- Ballast low in a flooded pool robot, so that it sinks and stays upright. Three pieces lie on each side and add up to about 0.4 kg a side.
- Datum: the midpoint between two pegs on the hull's floor, 62 mm apart from front to rear.
- The pegs are 13.9 mm across at the foot and 8.5 mm high.
- Ribs of the part above come down to 9 mm over the floor and must hold the ballast without rattle.
- Room: 31 mm outward, 79 mm inward, 58 mm forward, 70 mm to the rear.
- It lies in chlorinated or salted water for years, against plastic, and people handle it in assembly.
- 120,000 pieces a year.

Three equal plates fill the 9 mm between floor and ribs if each is 3 mm thick. Sheet of that gauge can be pierced and blanked in one stroke, which suits 120,000 a year.

Ribs that end at 9 mm leave the stack no allowance, though. Such sheet runs about 0.1 mm over or under, so three plates from one coil measure 8.7 to 9.3 mm: they rattle, or hold the part above 0.3 mm off its seat. The designer of the part above is therefore asked to end the ribs 10.5 mm over the floor, and a pad of 3 mm closed-cell foam rubber is stuck on the top plate under them, beside the holes. The stack then squeezes it to between 1.2 and 1.8 mm.

Each plate is 60 x 100 mm, with two 14.5 mm holes 62 mm apart that leave 0.6 mm of play round the pegs. Its mass is about 5,660 mm² x 3 mm x 0.008 g/mm³ = 136 g, so three give 0.41 kg. At 30 mm to each side and 50 mm to front and rear it stays inside the room.

Holes of 14 mm would leave only 0.1 mm, which is too small: moulded pegs can stand about 0.2 mm nearer or farther apart than drawn, and the plate then jams. The wider holes take only 0.5 g off each plate.

Plain steel would rust and stain a pool, so the plate is stainless 316, passivated after blanking. In a salted pool even 316 can pit and stain where water stands between the plates, so the manual must ask for a rinse in fresh water after use. Corners have a 4 mm radius and the edges are tumbled, for hands and for the plastic beside them. The outline is symmetrical, so a plate can't go in the wrong way round.

The model, in CadQuery, shows one plate, without the pad:

```python
"""Trim weight. Three lie in a stack on each side of the hull's floor, over two pegs; BOX_FEET gives the pegs' places in the robot. z = 0 is the plate's underside."""

import cadquery as cq

WEIGHT_SIZE = (60, 100, 3)
WEIGHT_CORNER = 4
WEIGHT_HOLE = 14.5  # 0.6 of play round the pegs, which can stand 0.2 nearer or farther apart
BOX_FEET = [(92, 46), (92, 108)]
WEIGHT_Y = (BOX_FEET[0][1] + BOX_FEET[1][1]) / 2

wide, long, thick = WEIGHT_SIZE
weight = (
    cq.Workplane("XY")
    .box(wide, long, thick, centered=(True, True, False))
    .edges("|Z")
    .fillet(WEIGHT_CORNER)
    .faces(">Z")
    .workplane(origin=(0, 0, thick))
    .pushPoints([(0, y - WEIGHT_Y) for _, y in BOX_FEET])
    .hole(WEIGHT_HOLE)
)

result = weight
```
